This part joins a stool's gas column to its seat mechanism and houses the height release. Datum: the large end of the column's top cone, z = 0, upwards.

- Cone: 28 mm, 1:20 on the diameter, 30 mm long. An 8 mm valve pin ends at z = 37.
- Press plate: 80 mm disc, 3 mm thick, underside at z = 38.2. Keep it central. It rocks about any point of its rim; stop it when its centre has dropped 4.6 mm.
- Two 8 mm rods run outwards under it from 25 mm radius, at 0 and 180 degrees, centred at z = 34.2, and rock with it.
- Two springs, 10 mm outside, 8.2 inside, 27 mm long as fitted, push the plate up at 31 mm radius, at 90 and 270 degrees.
- Seat mechanism: a 138 mm plate, underside at z = 41.2, with four M6 screws at 54 mm radius, at 45 degrees to the rods, reaching 13 mm down.
- A bellows 166 mm across starts just above z = 46.

Load: 1,000 N, 150 mm off centre. 50,000 a year.

So many seats, stops and guides in one piece call for a die casting: A380 aluminium, powder-coated, with only the cone bored and four holes tapped afterwards.

The outside is part of a sphere with a 3 mm wall, 166 mm across at its rim, flush with the bellows. In the middle stands the cone's socket with a wall of nearly 7 mm. Four ribs run from it to the screw bosses and the outer wall, and carry the 150 N m.

The same features guide the release. The ribs are cut back to 40.6 mm radius at the foot of the cut and, with draft, 41 mm at the top, which centres the press plate with 0.9 mm of play. The socket ends at z = 31.4, where its rim meets the rocking plate after the 4.6 mm drop. Pegs of 7.4 mm hold the springs.

The rods pass through slots at least 15 mm wide. These are open to the rim, so the die needs no slides and the rods drop in from above.

CAD program (FreeCAD, mm):

```python
"""Bowl."""

import FreeCAD as App
import Part
from FreeCAD import Vector
from math import asin, degrees, hypot, radians, sin, sqrt, tan

DRAFT, CAST_FILLET, CAST_STOCK = 1.5, 1, 0.4
CONE, WEDGE = 1 / 20, 0.02  # the column's self-holding taper on the diameter, and how tight a sitter drives it
SHEET = 3.04  # 11 gauge
M6 = dict(d=6, drill=5, boss=12, tapped=14.5, drilled=16.5, cored=19)  # diameters, then depths of its hole
RIB = 3
RAM_D = 28
RAM_CONE = 30
PIN_PROUD = 7
PIN_PUSH = 3.4
PIN_PLAY = 1.2  # lost motion over the pin, since the cone seats higher or lower from one column to the next
BOWL_BOTTOM, BOWL_H, BOWL_SPHERE, BOWL_WALL = 463, 46, 98, 3
SLOT_W = 15
SLOT_R = 53
SOCKET_D = 40
STOP_D = 38
PRESS_D = 80
PRESS_PLAY = 0.6
LID_SCREW_R = 54
BOWL_RIB = 4
SPRING_R = 31
SPRING_D = 10
SPRING_L = 27
PEG_D = 7.4
PEG_H = 13
RAM_TOP = BOWL_BOTTOM + RAM_CONE
PIN_TOP = RAM_TOP + PIN_PROUD
PRESS_Z = PIN_TOP + PIN_PLAY
RELEASE = degrees(asin((PIN_PLAY + PIN_PUSH) / (PRESS_D / 2)))
LID_Z = PRESS_Z + SHEET

# angles around the bowl's axis
LID_SCREWS = [45, 135, 225, 315]
SPRINGS = [90, 270]

ORIGIN, UP = Vector(0, 0, 0), Vector(0, 0, 1)


def lean(height, angle=DRAFT):
    return height * tan(radians(angle))


def outline(corners):
    """A closed wire around corners (point, fillet radius)."""
    bends = []
    for i, (point, radius) in enumerate(corners):
        back = (corners[i - 1][0] - point).normalize()
        ahead = (corners[(i + 1) % len(corners)][0] - point).normalize()
        if radius:
            half = back.getAngle(ahead) / 2
            reach = radius / tan(half)
            middle = point + (back + ahead).normalize() * (radius / sin(half) - radius)
            bends.append((point + back * reach, middle, point + ahead * reach))
        else:
            bends.append((point, None, point))
    edges = []
    for i, (start, middle, end) in enumerate(bends):
        edges.append(Part.LineSegment(bends[i - 1][2], start).toShape())
        if middle is not None:
            edges.append(Part.Arc(start, middle, end).toShape())
    return Part.Wire(edges)


def section(*corners):
    """A face in the XZ plane from corners (r, z) or (r, z, fillet radius)."""
    return Part.Face(outline([(Vector(r, 0, z), radius[0] if radius else 0) for r, z, *radius in corners]))


def turned(*corners):
    return section(*corners).revolve(ORIGIN, UP, 360)


def placed(body, angles, radius=0, z=0):
    """Copies of a body at the angles, moved out by radius and raised by z."""
    return [body.translated(Vector(radius, 0, z)).rotated(ORIGIN, UP, angle) for angle in angles]


def screw_hole(m, tapped):
    """A blind hole from z = 0 down: cored in the die, then drilled and tapped."""
    drill, core = m["drill"] / 2, m["drill"] / 2 - 0.15
    hole = turned((0, -m["cored"]), (core - lean(m["cored"]), -m["cored"], CAST_FILLET), (core, 0), (0, 0))
    if tapped:
        hole = hole.fuse(turned(
            (0, 0), (m["d"] / 2, 0), (m["d"] / 2, -m["tapped"]), (drill, -m["tapped"]),
            (drill, -m["drilled"]), (0, -m["drilled"] - lean(drill, 31))))
    return hole


def bowl_dome(inset=0):
    radius = BOWL_SPHERE - inset
    rim = degrees(asin((BOWL_H - BOWL_SPHERE) / radius))
    dome = Part.makeSphere(radius, Vector(0, 0, BOWL_SPHERE), UP, -90, rim, 360)
    return dome.rotated(ORIGIN, UP, LID_SCREWS[0])  # the sphere's seam runs under a rib


def socket_bore(z):
    """Takes the standard 28 mm seat cone, 1:20. It is bored to a gauge, since it sets the height of the valve pin."""
    return RAM_D - WEDGE - CONE * z


machined = True

seat, press, top = LID_Z - BOWL_BOTTOM, PRESS_Z - BOWL_BOTTOM, BOWL_H + 2
stop = press - (PRESS_D + STOP_D) / 2 * tan(radians(RELEASE))  # the socket's rim stops the press plate
lip = sqrt((BOWL_SPHERE - BOWL_WALL) ** 2 - (BOWL_SPHERE - BOWL_H) ** 2) + 0.3

# socket, bosses, and ribs that centre the press plate
foot = BOWL_RIB / 2 + lean(seat)
crest = foot - lean(top)
rib = Part.Face(Part.makePolygon([
    Vector(0, -foot, 0), Vector(0, foot, 0), Vector(0, crest, top), Vector(0, -crest, top), Vector(0, -foot, 0),
])).extrude(Vector(BOWL_SPHERE, 0, 0))
inside = Part.makeCompound(placed(rib, LID_SCREWS, SOCKET_D / 2 - 2))
for d, z, angles, radius, beyond in (
        (SOCKET_D, stop, LID_SCREWS[:1], 0, 0), (M6["boss"], seat, LID_SCREWS, LID_SCREW_R, 40)):
    post = Part.makeCone(d / 2 + lean(z), d / 2 - lean(top - z), top)
    inside = inside.multiFuse(placed(post, angles, radius)).removeSplitter()
    # the upright corners where the ribs meet the socket or the bosses
    corners = [
        e for e in inside.Edges
        if not isinstance(e.Curve, Part.Line)
        and e.BoundBox.ZLength > 5
        and hypot(e.CenterOfMass.x, e.CenterOfMass.y) > beyond
    ]
    inside = inside.makeFillet(RIB, corners)

# seats and pegs for the return springs
spring_seat = turned(
    (0, -SPRING_L), (SPRING_D / 2 + 0.5 + lean(SPRING_L, 3), -SPRING_L), (SPRING_D / 2 + 0.5, 0),
    (PEG_D / 2, 0), (PEG_D / 2 - lean(PEG_H), PEG_H, 2), (0, PEG_H))
spring_seats = placed(spring_seat, SPRINGS, SPRING_R, press - SPRING_L)

# the floor's edges, without the rim
pockets = bowl_dome(BOWL_WALL).cut([inside] + spring_seats)
floor_edges = [
    e for f in pockets.Faces if isinstance(f.Surface, Part.Sphere)
    for e in f.Edges if e.CenterOfMass.z < seat
]
pockets = pockets.makeFillet(CAST_FILLET, floor_edges)

bowl = bowl_dome().cut(pockets)
bowl = bowl.cut(turned(
    (0, stop), (STOP_D / 2, stop), (PRESS_D / 2 + PRESS_PLAY, stop - 4.5, 1.5), (PRESS_D / 2 + PRESS_PLAY + 0.4, seat),
    (lip - 3, seat, CAST_FILLET), (lip, BOWL_H), (0, BOWL_H)))

slot_ends = []
for height in (0, BOWL_H):
    grow = lean(height, 3)
    near, far, side = SLOT_R - grow, SLOT_R + BOWL_SPHERE + grow, SLOT_W / 2 + grow
    slot_ends.append(outline([
        (Vector(x, y, BOWL_WALL + height), 2 + grow)
        for x, y in ((near, -side), (far, -side), (far, side), (near, side))]))
slot = Part.makeLoft(slot_ends, True, True)
bowl = bowl.cut(slot).cut(slot.rotated(ORIGIN, UP, 180))

stock = 0 if machined else CAST_STOCK
bowl = bowl.cut(Part.makeCone(socket_bore(0) / 2 - stock, socket_bore(stop) / 2 - stock, stop))
bowl = bowl.cut(placed(screw_hole(M6, machined), LID_SCREWS, LID_SCREW_R, seat))

result = bowl
Part.show(result)
```
